- What the operator of a slip tester stands on: one plate left, one right, 80 a year.
- Datum: rear inner corner of the side box's footprint; x forward, y outward.
- Box: 121 long, 84 wide, sits on the plate. Blocks inside it are tapped M6 from below at x 10 and 109, y 30 and 70.
- Shoe: stands outside the box on glued rubber treads.
- Floor: two rubber pads, 36 x 80 and 5 thick, centred at x -41 and 157, y 130.
- Neighbours at the same level: the base plate's edge at y -4, and a round foot, 40 across, centred at x -55, y 42.
- Outer limit y 245.
- Load: 1,200 N on one plate. Floors are wet or oily.

With 5 mm under it, sag matters more than strength. Midway between pads 198 mm apart, 1,200 N gives 59 N m. On the 110 mm outside the box alone, 8 mm of 6061 sees 51 MPa and sags 0.6 mm. Plate of 4 mm would sag eight times as far and nearly touch the floor.

The plate is flat, laser cut, drilled, tumbled and anodised. A tab, as long as the box, runs under it to its inner face. Behind and ahead of the box the plate starts 62 and 74 mm out, and a 20 mm corner at the heel passes the round foot with 1 mm to spare. The sole part is 266 long, with a large radius at the outer toe.

The four M6 holes are plain. Low screw heads fit within the 5 mm below, and with no countersinks the same plate, turned over, serves the other side.

The model, in build123d:

```python
"""Foot plate.

The origin is on the underside, at x 65, y 134 from the brief's datum.
BOX_Y and FOOT_Y are measured outward from the tester's middle, which is at y -102 from that datum."""

from build123d import *

UP = (0, 0, 1)
UNDER = (Align.CENTER, Align.CENTER, Align.MAX)
CLEARANCE = {3: 3.4, 4: 4.5, 5: 5.5, 6: 6.6}
PLATE = 8
FOOT_Y = 236
FOOT_HEEL, FOOT_TOE = -131, 135
BOX_Y = 144
BOX_HALF = 42
BOX_REAR = -65
BOX_FRONT = 56
SHEET = 2
SILL_THICK = 16
SILL_X = (BOX_REAR + SHEET + SILL_THICK / 2, 44)
FOOT_SCREW_V = (-12, 28)


def at(point, way=UP, across=None):
    """A place whose z points the given way."""
    return Location(Plane(point, x_dir=across, z_dir=way))


def facing(way, points):
    return Locations(*[at(point, way) for point in points])


def outline(corners, plane=Plane.XY):
    """A polygon through (x, y, corner radius)."""
    turning = sum(a[0] * b[1] - a[1] * b[0] for a, b in zip(corners, corners[1:] + corners[:1]))
    with BuildSketch(plane) as sketch:
        Polygon(*[corner[:2] for corner in (corners if turning > 0 else corners[::-1])], align=None)
        for x, y, radius in corners:
            if radius:
                fillet(sketch.vertices().sort_by_distance((x, y, 0))[0], radius)
    return sketch.sketch


def drilled(d, depth):
    Cylinder(d / 2, depth, align=UNDER, mode=Mode.SUBTRACT)


box_in = BOX_Y - BOX_HALF - FOOT_Y
with BuildPart() as plate:
    extrude(outline([(FOOT_HEEL, -72, 20), (BOX_REAR, -72, 4), (BOX_REAR, box_in, 2), (BOX_FRONT, box_in, 2), (BOX_FRONT, -60, 4), (FOOT_TOE, -60, 24), (FOOT_TOE, 65, 85), (FOOT_HEEL, 56, 22)]), PLATE)
    with facing(UP, [(x, BOX_Y + v - FOOT_Y, PLATE) for x in SILL_X for v in FOOT_SCREW_V]):
        drilled(CLEARANCE[6], PLATE)

result = plate.part
```
